Design the floor and sides of a still hopper. Loose M3 x 10 screws must slide by their own weight through a mouth in its rear wall.

- Datum: middle of the mouth's lower edge, on the rear wall's inner face.
- Upright end walls of 304 sheet, 160 mm wide, stand 105 mm apart. Their tops are level, 132 mm above the datum.
- The mouth's lower edge is 40 mm wide. From its ends the mouth's sides rise 33.1 mm over 30 mm outward.
- A level rail, 11.3 mm wide, runs through the hopper along its middle. Its underside is 55 mm above the datum.
- The operator pours screws through a lid opening 155 mm wide above the hopper.
- Load: 20 N of screws. They are dry, rub constantly and must pick up no flakes of coating.
- 400 a year; sizes may change without new tooling.

The floor falls 25 degrees to the mouth, enough for dry screws to slide on steel. It can't be much steeper: at the front wall it has risen 49 mm and lies 6 mm under the rail, and at 27.6 degrees it would touch.

The trough is one piece of 1.5 mm 304, laser-cut, given four bends and tumbled. Bare stainless has no coat to rub off, and it welds to the end walls.

- **Floor:** 40 mm wide, as the mouth is.
- **Lower sides:** bent up 45 degrees from the floor. Where the slope meets the upright rear wall they rise 1/cos 25 = 1.10 mm per mm outward, exactly as the mouth's edges do, so no ledge holds a screw back.
- **Upper sides:** straight, 150 mm apart inside, so the hopper takes nearly the whole width of the lid opening.
- **Length:** 104.4 mm. The floor's end is cut square to the sheet, so its lower corner stands 0.6 mm further forward and makes up the 105 mm.

The part in build123d (millimetres):

```python
"""Hopper trough, drawn with its floor level; in place it is tilted 25 degrees about x, with the -y end up.
Its bends run along y; the origin is the low end of the floor's inner face."""

from math import cos, radians, sin
from build123d import *

LEFT = (-1, 0, 0)
WIDTH = 250
HEIGHT = 200
SHEET = 1.5  # also the inside radius of its bends
HOPPER_L = 105
HOPPER_W = 150
HOPPER_TOP = 241
FLOOR_W, FLOOR_Z, FLOOR_SLOPE = 40, 109, 25

facet, slope = (HOPPER_W - FLOOR_W) / 2, radians(FLOOR_SLOPE)
plumb = Vector(0, -sin(slope), cos(slope))
with BuildLine(Plane.XZ.offset(-10)) as section:
    FilletPolyline((-HOPPER_W / 2, HEIGHT), (-HOPPER_W / 2, facet), (-FLOOR_W / 2, 0), (FLOOR_W / 2, 0), (HOPPER_W / 2, facet), (HOPPER_W / 2, HEIGHT), radius=SHEET)
inner = Shell.extrude(section.wire(), (0, -2 * HOPPER_L, 0))
room = Solid.make_box(WIDTH, HOPPER_L - SHEET * sin(slope), HOPPER_TOP - FLOOR_Z + 10, Plane(Vector(WIDTH / 2, 0, 0) - plumb * 10, LEFT, plumb))
with BuildPart() as trough:
    for face in (inner & room).faces():
        outward = face.normal_at().dot(face.center() - Vector(0, face.center().Y, facet)) > 0
        thicken(face, SHEET if outward else -SHEET)

result = trough.part
```
